A robot's stand needs a rail along each long side of its deck, 1,040 mm long between two corner posts; 400 are needed a year. Measured from mid-length, deck planks 40 mm high butt against its inner face, flush with its top, and offer M8 threads 20 mm below the top at ±60, 100, 220, 260, 380 and 420 mm. Corner gussets bolt to the inner face with M8 slot nuts, 60 mm below the top at ±380, 420, 460 and 500 mm, and each corner carries up to 1.1 kN. A 2 mm side panel hangs below the rail, its face 3 mm behind the rail's outer face, with M6 screws 96 mm below the top at 0 and ±504 mm; the outer face must stay free of projecting heads, and users want an M8 slot on top.

Four hundred rails use 416 m of section a year, enough for a profile of our own in 6063-T6, sawn to length and anodised. The body is 40 × 80 mm, deep enough to hold the planks in its upper half and the gussets' slot in its lower half. A fin 6 mm thick and 26 mm long hangs below, 5 mm behind the outer face. The 2 mm panel lies on it and ends up 3 mm deep, with three M6 threads cut straight into the fin.

Twelve plank screws pass through from outside. Their counterbores are 15 mm wide and 13 mm deep: the hollow chamber behind the outer wall ends at 12.2 mm, so each head seats on the solid core and not on a thin wall. An M8 head then lies 5 mm below the surface. The outer face has no slots. One slot is open on top for the user and two on the inner face, of which the lower takes the gussets' nuts.

The part in FreeCAD (millimetres):

```python
"""Upper side rail."""

import FreeCAD as App
import Part
from FreeCAD import Vector

TAP_DRILL = {3: 2.5, 4: 3.3, 5: 4.2, 6: 5, 8: 6.8, 10: 9.25, 12: 10.2}
CLEAR = {3: 3.4, 4: 4.5, 5: 5.5, 6: 6.6, 8: 9, 12: 13.5}
CELL = 40  # module of the profiles
STAND_D = 1200
SLOT_W, SLOT_LIP, SLOT_DEEP, PROFILE_WALL = 8.2, 4.5, 12.2, 2.5  # slot 8
PANEL_T = 2
PANEL_SUNK = 3
PANEL_EDGE = 16
FIN_T = 6
FIN_H = 26
SIDE_RAIL = STAND_D - 4 * CELL


def panel_screws(length):
    return [s * (length / 2 - PANEL_EDGE) for s in (-1, 0, 1)]


def prism(points):
    """A profile (x, y) over the length of the rail."""
    corners = [Vector(x, y, -SIDE_RAIL / 2) for x, y in points]
    return Part.Face(Part.makePolygon(corners + corners[:1])).extrude(Vector(0, 0, SIDE_RAIL))


def t_slot(opened):
    """In a cell round the origin, toward +y: a T-slot, or a chamber behind a plain face."""
    face, floor = CELL / 2, CELL / 2 - SLOT_DEEP
    lip = face - SLOT_LIP
    if opened:
        half = [(5.5, floor), (12.5, lip - 1), (12.5, lip), (SLOT_W / 2, lip), (SLOT_W / 2, face + 1)]
    else:
        half = [(5.5, floor), (14.5, face - PROFILE_WALL - 1), (14.5, face - PROFILE_WALL)]
    return prism(half + [(-u, v) for u, v in half[::-1]])


PLANK_W = 4 * CELL
PLANKS = [PLANK_W * (k - 3) for k in range(7)]  # from the stand's middle
PLANK_PORTS, RAIL_SUNK = (-1.5 * CELL, 1.5 * CELL), 13

# x runs inward from the outer face, y = 0 is the edge away from the panel
cells = a, b = [(CELL / 2, -CELL / 2), (CELL / 2, -3 * CELL / 2)]
fin, low = PANEL_SUNK + PANEL_T, -2 * CELL
shape = prism([(0, 0), (0, low), (fin, low), (fin, low - FIN_H), (fin + FIN_T, low - FIN_H), (fin + FIN_T, low), (CELL, low), (CELL, 0)])

# cell, angle from +y, open
slots = [(a, 0, True), (a, 90, False), (a, 270, True), (b, 90, False), (b, 180, False), (b, 270, True)]
chambers = []
for (x, y), turn, opened in slots:
    slot = t_slot(opened)
    slot.rotate(Vector(0, 0, 0), Vector(0, 0, 1), turn)
    slot.translate(Vector(x, y, 0))
    chambers.append(slot)

# neighbours share one chamber
half = [(5.5, -SLOT_DEEP), (14.5, -PROFILE_WALL - 1), (14.5, PROFILE_WALL + 1), (5.5, SLOT_DEEP)]
chambers.append(prism([(CELL / 2 + u, v - CELL) for u, v in half] + [(CELL / 2 - u, v - CELL) for u, v in half[::-1]]))

# screw ports
for x, y in cells:
    chambers.append(Part.makeCylinder(TAP_DRILL[8] / 2, SIDE_RAIL, Vector(x, y, -SIDE_RAIL / 2)))

rail = shape.cut(chambers).removeSplitter()

# threads for the panel screws, M6 through the fin
cuts = [Part.makeCylinder(6 / 2, FIN_T + 2, Vector(fin - 1, low - PANEL_EDGE, z), Vector(1, 0, 0)) for z in panel_screws(SIDE_RAIL)]

# sunk holes for the deck screws
for plank in PLANKS:
    for port in PLANK_PORTS:
        z = plank + port
        if abs(z) < SIDE_RAIL / 2:
            bore = Part.makeCylinder(15 / 2, RAIL_SUNK + 1, Vector(-1, -CELL / 2, z), Vector(1, 0, 0))
            drill = Part.makeCylinder(CLEAR[8] / 2, CELL + 2, Vector(-1, -CELL / 2, z), Vector(1, 0, 0))
            cuts.append(bore.fuse(drill))

result = rail.cut(cuts).removeSplitter()
Part.show(result)
```
